On a plate washer's carrier, a small lever pushes each microplate into the seat's datum corner. Origin: pivot axis, on the floor of the lever's recess.

- Pivot: shoulder screw, 4 across and 4 long, with a head 6.6 x 2. The rail's top is at z = 6.
- Seated plate: corner at (-10.1, 5.7), radius 3.2, underside at z = 2. Push it toward -x and -y with 2 to 3 N. When open, leave 1 mm of loading play each way.
- Spring: pulls toward +y with 3.5 N when open, 2.5 N on a plate. Its M3 hook post stands at (10, -2) when open, seated at z = -0.6.
- Opener: a fixed flat at x = 16.5, y = -24.5 to -8.5, top at z = -2. Beyond x = 5.5 the rail is notched down to z = -6; from y = -3 to y = -24 the notch's edge slants out to x = 11.
- Without a plate, a wall at y = 5.7 stops it after 24 degrees.
- Wet, no grease; 300 a year.

Acetal runs on the steel pivot and the opener without grease and does not rust, so the lever is milled from it.

The arm is 5.8 thick, 0.1 clear of the recess floor and of the rail's top. Its nose has a flat face, tangent to a hub of radius 5.7. Open, the face stands at 22 degrees and leaves more than the loading play. Against a seated plate it has turned to about 38 degrees, so it pushes along both axes. It pushes the corner with an arm of about 10, and the spring also pulls at 10, so the plate feels about the spring's own 2.5 N.

The tail reaches to (14, -20) and hangs down to z = -6, which gives 4 of overlap with the opener. With twice the spring's arm, it needs only 1.7 N to open.

A counterbore 7 across and 2 deep sinks the pivot's head level with the rail. A step lowers the lobe for the hook post.

The model, in CadQuery:

```python
"""Centring lever, as it stands open. About its pivot; the recess's floor lies at z = 93 here. The tail hangs down in the rail's notch, to meet the opener."""

import math
import cadquery as cq

CARRIER_LO = 87
CARRIER_TOP = 99
LEVER_Z = 93
NOSE_ANGLE, NOSE_L, LEVER_HUB, PIVOT_L = 22, 16.5, 5.7, 4
LOBE, TAIL, ANCHOR_Z = (10, -2, 3.5), (14, -20, 2.5), 92.4                       # x, y and radius, about the pivot


def on_circle(r, angle, centre=(0, 0)):
    return centre[0] + r * math.cos(math.radians(angle)), centre[1] + r * math.sin(math.radians(angle))


def band(z, *discs):
    """The outline, at height z, of a band that is laid anticlockwise round discs (x, y, radius); a negative radius is a hollow."""
    pairs = list(zip(discs, [*discs[1:], discs[0]]))
    turns = [math.degrees(math.atan2(b[1] - a[1], b[0] - a[0]) - math.acos((a[2] - b[2]) / math.dist(a[:2], b[:2]))) for a, b in pairs]
    outline = cq.Workplane("XY", origin=(0, 0, z)).moveTo(*on_circle(discs[0][2], turns[0], discs[0]))
    for (a, b), turn, after in zip(pairs, turns, [*turns[1:], turns[0]]):
        outline = outline.lineTo(*on_circle(b[2], turn, b)).tangentArcPoint(on_circle(b[2], after, b), relative=False)
    return outline.close()


def lever_outline(z):
    def on_nose(across, along, r):
        c, s = math.cos(math.radians(NOSE_ANGLE)), math.sin(math.radians(NOSE_ANGLE))
        return across * c - along * s, across * s + along * c, r

    return band(z, on_nose(1.5 - LEVER_HUB, NOSE_L, 1.5), (0, 0, LEVER_HUB), TAIL, LOBE, (9.5, 6.5, -4.5), on_nose(-0.5, NOSE_L - 4.2, 4.7))


def anchor_step(z0, z1):
    return (
        cq.Workplane("XY", origin=(LOBE[0] - 4, LOBE[1] - 4, z0))
        .box(14, 16, z1 - z0, centered=False)
        .edges("|Z")
        .fillet(3.3)
    )


low, top = LEVER_Z + 0.1, CARRIER_TOP - 0.1

result = (
    lever_outline(low).extrude(top - low)
    .union(band(CARRIER_LO, TAIL, LOBE).extrude(low - CARRIER_LO))
    .cut(anchor_step(ANCHOR_Z, top))
    .copyWorkplane(cq.Workplane("XY", origin=(0, 0, top)))
    .pushPoints([(0, 0)])
    .cboreHole(4.03, 7, top - LEVER_Z - PIVOT_L + 0.1)
    .copyWorkplane(cq.Workplane("XY", origin=(0, 0, ANCHOR_Z)))
    .pushPoints([LOBE[:2]])
    .hole(3)
)
```
